- Roof of a washer cabinet 1,715 mm long, with a hot flue through it.
- Datum: x from the middle, y from the front face, z from the ground. The roof's surface lies at z = 1,470, level with the side panels.
- The end walls' top faces are at z = 1,444. M6 bolts come up through them at x = -488, 0 and 488, 17 mm from each end face.
- Two posts have outer faces at x = ±509.5, with M8 holes at z = 1,438, y = 715 and 747.
- Latches on the side panels swing hooks up to z = 1,440. They pull outward on the roof, against a face at x = ±509.5.
- Flue collar: 255 mm across, at x = -54, y = 1,192, possibly over 250 °C. It must not touch, and can be centred during fitting.
- Warm air must leave near the flue through at least 0.015 m².
- 300 a year.

The neighbours ask for a shallow tray with two kinds of edge. It is 1.5 mm DC01, punched and louvred on a turret press, folded and powder coated.

The long sides turn down 45 mm, to z = 1,425. The latch hooks then overlap them by 15 mm, and the posts' bolts pass through 9 mm holes in the same skirts. At 1,022 mm wide, the skirts' inner faces lie on the posts.

The ends turn down 26 mm and then inward by 25 mm, so this lip rests on the end walls. It has 8.7 mm holes for press-in M6 nuts, because the bolts come from below and nobody can hold a nut inside the closed rim.

The flue hole is 263 mm, which leaves 4 mm round the collar. Thirty-nine louvres stand around it, where the air is hottest; at about 66 x 6.5 mm each they open 0.017 m².

CAD program (CadQuery, mm):

```python
"""Top panel. Its x and y run opposite to the brief's, from the same middle and front face; z = 0 is the roof's surface, 1470 above the ground."""

import cadquery as cq

LENGTH = 1715
HEIGHT = 1470
SHEET = 1.5
LONG_BEND = 6  # inside radius on panels and base, all from one long punch; small pieces take one thickness
FRAME_W = 1022
TOP_RIM = 26
TOP_LIP, TOP_SKIRT = 25, 45
END_BOLTS_X = (-488, 0, 488)
TOP_BOLT_IN = 17
SEAM_Y = 731
POST_BOLTS = 32
POST_BOLT_Z = 1438
LOUVRE_L, LOUVRE_W, LOUVRE_H = 76, 20, 8  # flat-sided, as the turret's tool forms them
TOP_COLUMN, TOP_ROW = 117, 26
FLUE_X = -54
FLUE_Y = 1192
FLUE_D = 255
FLUE_GAP = 4
CLINCH = {5: (6.4, 8.7, 2), 6: (8.7, 11, 4)}  # hole, body, height

TOP_BANKS = [(c * TOP_COLUMN - FLUE_X, -FLUE_Y + TOP_ROW * first, TOP_ROW, count) for c, first, count in
             [(c, first, 5) for c in (-1.5, 1.5) for first in (-8, -2, 4)] + [(-0.5, -8, 2), (0.5, -8, 2), (-0.5, 7, 2), (0.5, 6, 3)]]
TOP_BOLTS = [(x, -y) for y in (TOP_BOLT_IN, LENGTH - TOP_BOLT_IN) for x in END_BOLTS_X]
POST_HEADS = [(-SEAM_Y + s * POST_BOLTS / 2, POST_BOLT_Z - HEIGHT) for s in (-1, 1)]


def block(w, h, low, high):
    """A box centred on the panel, between two heights."""
    return cq.Workplane(origin=(0, -LENGTH / 2, low)).box(w, h, high - low, centered=(True, True, False))


def louvre_spots(louvre_banks):
    return [(x, y + pitch * i) for x, y, pitch, count in louvre_banks for i in range(count)]


def louvred(panel, louvre_banks):
    hood = (
        cq.Workplane("YZ")
        .polyline([(-LOUVRE_W / 2, 0), (LOUVRE_W / 2, 0), (-LOUVRE_W / 2, LOUVRE_H)])
        .close()
        .extrude(LOUVRE_L / 2, both=True)
        .intersect(
            cq.Workplane("XZ")
            .polyline([
                (-LOUVRE_L / 2, 0),
                (LOUVRE_L / 2, 0),
                (LOUVRE_L / 2 - LOUVRE_H, LOUVRE_H),
                (-LOUVRE_L / 2 + LOUVRE_H, LOUVRE_H),
            ])
            .close()
            .extrude(LOUVRE_W, both=True)
        )
        .val()
    )
    hoods = cq.Workplane().pushPoints(louvre_spots(louvre_banks)).eachpoint(lambda loc: hood.moved(loc))
    return panel.union(hoods).cut(hoods.translate((0, 0, -SHEET)))


outer_bend = LONG_BEND + SHEET
corners = 2 * outer_bend

# Face with the two side skirts
skirts = (
    block(FRAME_W, LENGTH - corners, -TOP_SKIRT, 0)
    .edges("|Y and >Z").fillet(outer_bend)
    .cut(
        block(FRAME_W - 2 * SHEET, LENGTH - corners, -TOP_SKIRT, -SHEET)
        .edges("|Y and >Z").fillet(LONG_BEND)
    )
)

# Face with the two end rims and their lips
rims = (
    block(FRAME_W - corners, LENGTH, -TOP_RIM, 0)
    .edges("|X").fillet(outer_bend)
    .cut(
        block(FRAME_W - corners, LENGTH - 2 * SHEET, -TOP_RIM + SHEET, -SHEET)
        .edges("|X").fillet(LONG_BEND)
    )
    .cut(block(FRAME_W - corners, LENGTH - 2 * TOP_LIP, -TOP_RIM, -TOP_RIM / 2))
)

blank = skirts.union(rims)

# Flue opening, holes for the press-in nuts in the lips, and for the posts' bolts in the skirts
flue = cq.Workplane(origin=(-FLUE_X, -FLUE_Y, 0)).circle(FLUE_D / 2 + FLUE_GAP).extrude(10, both=True)
bolts = (
    cq.Workplane(origin=(0, 0, -TOP_RIM - SHEET))
    .pushPoints(TOP_BOLTS)
    .circle(CLINCH[6][0] / 2)
    .extrude(10, both=True)
)
heads = cq.Workplane("YZ").pushPoints(POST_HEADS).circle(9 / 2).extrude(FRAME_W / 2 + 10, both=True)

result = louvred(blank.cut(flue).cut(bolts).cut(heads), TOP_BANKS)
```
